The near flange of a knee exerciser's ankle carries the foot bracket and locks its tilt. Take the tilt axis and the flange's inner flat as datum. The bracket's 4 mm aluminium ear, of 24 mm radius, turns on an 8 mm shoulder screw that tightens on this flat and has an M6 thread 11 mm long. Locked, the ear's face stands 1 mm from the flat; it has 72 radial grooves of 90 degrees, outside 19.8 mm radius and with one pointing at the knee at zero tilt, that should engage by 0.6 mm. An M6 clamp bolt passes 17 mm from the axis, on the knee side, into a stainless sleeve of 14 mm diameter that stands on the flange's outer face and leads to the leg frame. Bracing puts 22 N m on the lock. For 1,500 machines a year, one each.

I turn this from stainless 304, which welds to the sleeve and stands up to disinfectant. The disc is 48 mm across, to match the ear, and 3.5 mm thick. That is too thin for the screw, so a 16 mm boss brings the middle to 11 mm and the M6 thread engages over its whole length. It is tapped after welding.

On the inner side a ring from 41.6 to 48 mm diameter stands 1.6 mm high: 1 mm to bridge the gap and 0.6 mm to mesh. Seventy-two grooves are milled in it, which gives steps of 5 degrees. Their roots slope outward, so the flanks bear along their whole length. At about 22.4 mm radius, 22 N m makes 990 N on the teeth, and their 90 degree form pushes the ear away with as much, which the clamp bolt must hold.

That bolt has a 6.6 mm hole. I keep the outer face flat round it, so that the sleeve's foot seats all round the bore and no gap cuts into its weld. The weld leaves out only the side next to the boss, where a slot of 2 mm is too narrow for the torch. A shallow ring groove at the same radius would do no work, and it would pass under that foot: two gaps, 5.7 mm wide and 1.2 mm deep, would interrupt the seat and open into the bolt's bore.

The model, in build123d:

```python
"""Ankle flange."""

from math import pi, radians, sin, tan
from build123d import *

CLEAR = {3: 3.4, 4: 4.5, 5: 5.5, 6: 6.6}
ANKLE_DISC_D = 48
ANKLE_DISC = 3.5
ANKLE_BOSS_D = 16
ANKLE_BOSS = 11
CLAMP_R = 17
TEETH = 72
TEETH_IN = 20.8
TEETH_MESH = 0.6
EAR_GAP = 1
FLIP = Rot(180, 0, 0)


def chain(bends):
    """A face from (start, middle, end) of each arc, with straight lines between them."""
    edges, points = [], [p for bend in bends for p in bend]
    if sum(a.X * b.Y - a.Y * b.X for a, b in zip(points, points[1:] + points[:1])) < 0:
        bends = [bend[::-1] for bend in bends[::-1]]
    for (start, middle, end), following in zip(bends, bends[1:] + bends[:1]):
        if (end - start).length > 1e-6:
            edges.append(Edge.make_three_point_arc(start, middle, end))
        if (following[0] - end).length > 1e-6:
            edges.append(Edge.make_line(end, following[0]))
    return Face(Wire(edges))


def rounded(corners):
    """A polygon of (x, y) or (x, y, corner radius)."""
    points, bends = [Vector(c[0], c[1]) for c in corners], []
    for k, corner in enumerate(corners):
        radius = corner[2] if len(corner) > 2 else 0
        here = points[k]
        back, on = (points[k - 1] - here).normalized(), (points[(k + 1) % len(points)] - here).normalized()
        half = radians(back.get_angle(on)) / 2
        leg, rise = radius / tan(half), radius / sin(half) - radius
        bends.append((here + back * leg, here + (back + on).normalized() * rise if radius else here, here + on * leg))
    return chain(bends)


def turned(profile):
    """The half section of a round piece about Z, from corners (r, z)."""
    return Plane.XZ * rounded(profile)


TEETH_OUT = ANKLE_DISC_D / 2


def groove_depth(r):
    """Of a 90 degree groove between two face teeth, under their crests."""
    return TEETH_MESH / 2 + pi * r / TEETH / 2


def face_grooves(crests, first):
    """Radial grooves under the plane of the crests; their roots slope, so that the flanks bear along their whole length."""
    ends = [Wire.make_polygon([(r, 0, -groove_depth(r)), (r, groove_depth(r), 0), (r, -groove_depth(r), 0)]) for r in (TEETH_IN - 1, TEETH_OUT + 1)]
    return [crests * Rot(0, 0, first + 360 * k / TEETH) * Solid.make_loft(ends, ruled=True) for k in range(TEETH)]


TEETH_HIGH, FLANGE_FIRST_GROOVE = EAR_GAP + TEETH_MESH, 180 / TEETH
FLANGE_PROFILE = [(0, ANKLE_BOSS), (ANKLE_BOSS_D / 2, ANKLE_BOSS, 1), (ANKLE_BOSS_D / 2, ANKLE_DISC, 1), (ANKLE_DISC_D / 2, ANKLE_DISC, 1), (ANKLE_DISC_D / 2, 0), (0, 0)]


def make_far_ankle_flange():
    with BuildPart() as flange:
        revolve(turned(FLANGE_PROFILE))
        Hole(6 / 2)
    return flange.part


def ring(bore, outside, z0, z1):
    with BuildPart() as part:
        revolve(turned([(bore / 2, z0), (outside / 2, z0), (outside / 2, z1), (bore / 2, z1)]))
    return part.part


with BuildPart() as flange:
    add(make_far_ankle_flange())
    add(ring(2 * TEETH_IN, ANKLE_DISC_D, -TEETH_HIGH, 0))
    add(face_grooves(Pos(0, 0, -TEETH_HIGH) * FLIP, FLANGE_FIRST_GROOVE), mode=Mode.SUBTRACT)
    with Locations((-CLAMP_R, 0)):
        Hole(CLEAR[6] / 2)

result = flange.part
```
